- Carries one drive wheel's gearmotor and slides up and down on two fixed posts. 600 a year.
- Datum: the wheel's axis at the gearbox's front face, 75 mm above the floor at mid-travel.
- Gearbox: 56 mm in diameter, with a 32 mm boss in front and four M5 threads on a 45 mm circle.
- Posts: 12 mm, upright, 54 mm to each side, 4 mm behind the datum. They take plastic bushes 14 mm outside and 15 mm long.
- Travel: 10 mm each way. The stops meet the carrier 135 mm above the axis's middle position, and 8 mm above it from below.
- Springs press down round each post with up to 107 N.
- The wheel's inner face is 14 mm in front of the datum. Up to 3 mm above the axis, the carrier stands in a notch 76 mm wide.
- Floor forces, 32 mm in front: 250 N up, 160 N fore and aft.

The wheel pushes at the floor, far below the posts, so the bushes must stand far apart. Ears at the top and bottom set their middles 92 mm apart. The fore-and-aft 160 N acts 146 mm below the bushes' middle: 23 N·m, or about 170 N on each lower bush. With the other floor loads that is about 1 MPa.

With the stops given, the ears span 18 to 125 mm above the axis. Each is 20 mm tall, to hold a whole bush. The body between them is 72 mm wide and clears the notch by 2 mm a side.

The piece is milled to 24 mm from 25 mm 6061 bar. A 57 mm pocket, 16 mm deep, takes the gearbox and leaves an 8 mm wall for its four screws, 6 mm short of the wheel. Both bushes of a post are pressed into one 14 mm bore, drilled and then reamed to H7 straight through, so they line up. It has 5 mm of metal in front and behind. Inner corners have a 7 mm radius for the cutter.

The upper bushes go in from above and the lower ones from below, so each bore has a 0.5 mm lead-in chamfer at both ends. With one only at the top, the sharp lower mouths could shave the lower bushes as they are pressed in.

CAD program (build123d, mm):

```python
"""Wheel carrier. The origin is the brief's datum; y points up, and z out toward the wheel."""

from functools import cache
from build123d import *

CLEAR = {3: 3.4, 4: 4.5, 5: 5.5, 6: 6.6}
LEAD_IN = 0.5  # at bores that something is pressed into
HEIGHT = 1840
GEAR_D = 56
GEAR_BOSS = 32
GEAR_PCD = 45
CARRIER_WALL, CARRIER_DEEP, CARRIER_HALF, CARRIER_LOW = 8, 16, 36, 34
EAR_HALF, EAR_LOW, EAR_HIGH, EAR_T, CARRIER_FILLET = 68, 18, 125, 20, 7  # bushes 92 apart, their middle 146 above the floor: 1.6 to 1
GUIDE_SPAN = 108
GUIDE_IN = 4
BUSH_OD = 14
IN = Rot(-90, 0, 0)
DOWN = Rot(180, 0, 0)
HERE = Location()
ON, UNDER = (Align.CENTER, Align.CENTER, Align.MIN), (Align.CENTER, Align.CENTER, Align.MAX)


def at(bearing, r=0.0, z=0.0, side=0.0):
    """A place at that bearing, radius and height; its -y looks outward."""
    return Rot(0, 0, bearing) * Pos(side, -r, z)


def grid(length, width=0.0, z=0.0):
    return [Pos(x, y, z) for x in sorted({-length / 2, length / 2}) for y in sorted({-width / 2, width / 2})]


def ring(r, count, start=0.0, z=0.0):
    return [at(start + 360 * k / count, r, z) for k in range(count)]


def on(*levels):
    """Every place of the last list on every place of the lists before it."""
    places = [HERE]
    for level in levels:
        places = [a * b for a in places for b in (level if isinstance(level, list) else [level])]
    return places


def rounded(corners):
    """A sketch through corners (x, y) or (x, y, fillet)."""
    area = sum(a[0] * b[1] - b[0] * a[1] for a, b in zip(corners, corners[1:] + corners[:1]))
    with BuildSketch() as sketch:
        Polygon(*[c[:2] for c in corners[::1 if area > 0 else -1]], align=None)
        for corner in corners:
            if len(corner) > 2 and corner[2] > 0:
                fillet(sketch.vertices().sort_by_distance(corner[:2])[0], corner[2])
    return sketch.sketch


def pierce(*patterns):
    """Holes along z, right through the piece; each pattern is (places, diameter)."""
    with BuildSketch() as circles:
        for places, d in patterns:
            with Locations(*[(p.position.X, p.position.Y) for p in places]):
                Circle(d / 2)
    extrude(circles.sketch, amount=2 * HEIGHT, both=True, mode=Mode.SUBTRACT)


def bore(places, d, depth):
    """Holes that go in along -z of each place."""
    with Locations(*on(places, Pos(0, 0, 1))):
        Cylinder(d / 2, depth + 1, align=UNDER, mode=Mode.SUBTRACT)


def lead_in(places, d, size=LEAD_IN):
    with Locations(*places):
        Cone(d / 2 - size, d / 2 + size, 2 * size, align=UNDER, mode=Mode.SUBTRACT)


def post(d, z0, z1, mode=Mode.ADD):
    with Locations((0, 0, z0)):
        Cylinder(d / 2, z1 - z0, align=ON, mode=mode)


def carrier_outline():
    half = [(CARRIER_HALF, -CARRIER_LOW, 20), (CARRIER_HALF, EAR_LOW, CARRIER_FILLET), (EAR_HALF, EAR_LOW, 2), (EAR_HALF, EAR_LOW + EAR_T, 2),
            (CARRIER_HALF, EAR_LOW + EAR_T, CARRIER_FILLET), (CARRIER_HALF, EAR_HIGH - EAR_T, CARRIER_FILLET), (EAR_HALF, EAR_HIGH - EAR_T, 2), (EAR_HALF, EAR_HIGH, 2)]
    return rounded(half + [(-x, y, r) for x, y, r in half[::-1]])


CARRIER_EARS = on(Pos(0, EAR_HIGH, -GUIDE_IN), grid(GUIDE_SPAN), IN)


@cache
def make_wheel_carrier():
    with BuildPart() as carrier:
        extrude(Pos(0, 0, -CARRIER_DEEP) * carrier_outline(), amount=CARRIER_DEEP + CARRIER_WALL)
        post(GEAR_D + 1, -CARRIER_DEEP, 0, Mode.SUBTRACT)
        pierce(([HERE], GEAR_BOSS), (ring(GEAR_PCD / 2, 4, 45), CLEAR[5]))
        bore(CARRIER_EARS, BUSH_OD, EAR_HIGH - EAR_LOW + 1)
        lead_in(CARRIER_EARS + on(CARRIER_EARS, Pos(0, 0, EAR_LOW - EAR_HIGH), DOWN), BUSH_OD)  # the lower bushes go in from below
        lead_in([DOWN], GEAR_BOSS)
    return carrier.part


result = make_wheel_carrier()
```
